The left post of a trolley's folding handle. Heights are from the deck, and sideways sizes from the post's centre line; "front" is away from the deck.

- Below: a solid foot, 30 square, ends at 76, with a spigot 25 across and 6 long.
- Above: a round grip, 32 across, lies crosswise at 790, 46 to the front.
- Inner side: a 30 mm square crossbar at 96, and a control box from 435 to 584 that needs a straight post.
- A release bar, 6 x 12 on edge, lies in the crossbar at 91, 2.5 to the rear. Its end runs inside this post and rises 9. It goes in from outside, after welding.
- A 5 mm cable enters from the crossbar at 101, 7 to the front, in a bush for a 9 mm hole. It leaves at 480 in a grommet for 11.

The grip sees 400 N fore and aft, shared by two posts. 400 a year.

Half of 400 N at 790 gives 200 x 0.714 = 143 N m where the post meets its foot. A 30 x 30 x 2 tube has 1.87 cm³, so it sees 77 MPa, and mild steel is ample. The tube matches the foot's outside for a flush butt weld, and its 26 mm inside takes the spigot.

It stays straight to 592, just past the control box, then bends 20 degrees at a radius of 400, large enough for square tube. A short straight end, coped to the grip's 32 mm, brings it to the right place.

The openings lie in the side walls, where bending stresses them less than it would in the front or rear wall. A keyseat cutter opens the inner wall 7 wide for the release bar and its travel. Opposite, a 14 mm hole in the outer wall lets in the bar, which measures 12.2 across its rounded corners. The 9 and 11 mm cable holes are drilled in the inner wall.

The model, in CadQuery:

```python
"""Left upright."""

import math
import cadquery as cq

TUBE, TUBE_WALL, TUBE_R = 30, 2, 3
GROMMET_HOLE = 11
PIVOT_H = 20
BEND_H, BEND_R, LEAN, LEAN_L = 592, 400, 20, 65  # without the die's dent on the inside of the bend
GRIP_D = 32
GRIP_OUT = BEND_R * (1 - math.cos(math.radians(LEAN))) + LEAN_L * math.sin(math.radians(LEAN))
GRIP_H = BEND_H + BEND_R * math.sin(math.radians(LEAN)) + LEAN_L * math.cos(math.radians(LEAN))
COPE_SHORT = 7
CROSSBAR_H = 96
FOOT_H = 76
CABLE_WAY_H, CABLE_WAY_Y, CABLE_WAY_D, BOX_ENTRY_H = 101, -7, 9, 480
RELEASE_Y = 2.5
RELEASE_H = 71
BAR_WAY_W, BAR_WAY_D, BAR_WAY_IN, BAR_WAY_L = 7, 16, 4, 15  # its way in each upright's inner wall: width, diameter, depth and travel of the keyseat cutter
PLUG_HOLE = 14


def bend_point(angle):
    a = math.radians(angle)
    return (-BEND_R + BEND_R * math.cos(a), BEND_H + BEND_R * math.sin(a))


bore = cq.Sketch().rect(TUBE - 2 * TUBE_WALL, TUBE - 2 * TUBE_WALL).vertices().fillet(TUBE_R - TUBE_WALL).reset()
square_tube = cq.Sketch().rect(TUBE, TUBE).vertices().fillet(TUBE_R).reset().face(bore, mode="s")

path = (
    cq.Workplane("YZ")
    .moveTo(0, FOOT_H)
    .lineTo(0, BEND_H)
    .threePointArc(bend_point(LEAN / 2), bend_point(LEAN))
    .polarLine(LEAN_L - COPE_SHORT, 90 + LEAN)
    .wire()
)
upright = cq.Workplane("XY", origin=(0, 0, FOOT_H)).placeSketch(square_tube).sweep(path)

grip = cq.Workplane("YZ").center(-GRIP_OUT, GRIP_H).circle(GRIP_D / 2).extrude(TUBE, both=True)

# cable ways in the inner wall
cable_way = cq.Workplane("YZ").center(CABLE_WAY_Y, CABLE_WAY_H).circle(CABLE_WAY_D / 2).extrude(TUBE)
box_entry = cq.Workplane("YZ").center(0, BOX_ENTRY_H).circle(GROMMET_HOLE / 2).extrude(TUBE)

# way of the release bar
bar_way = (
    cq.Workplane("XZ", origin=(0, RELEASE_Y, 0))
    .center((TUBE + BAR_WAY_D) / 2 - BAR_WAY_IN, CROSSBAR_H)
    .slot2D(BAR_WAY_L + BAR_WAY_D, BAR_WAY_D, 90)
    .extrude(BAR_WAY_W / 2, both=True)
)

plug_hole = (
    cq.Workplane("YZ", origin=(-TUBE / 2, RELEASE_Y, PIVOT_H + RELEASE_H))
    .circle(PLUG_HOLE / 2)
    .extrude(3 * TUBE_WALL / 2, both=True)
)

result = upright.cut(grip).cut(cable_way).cut(box_entry).cut(bar_way).cut(plug_hole)
```
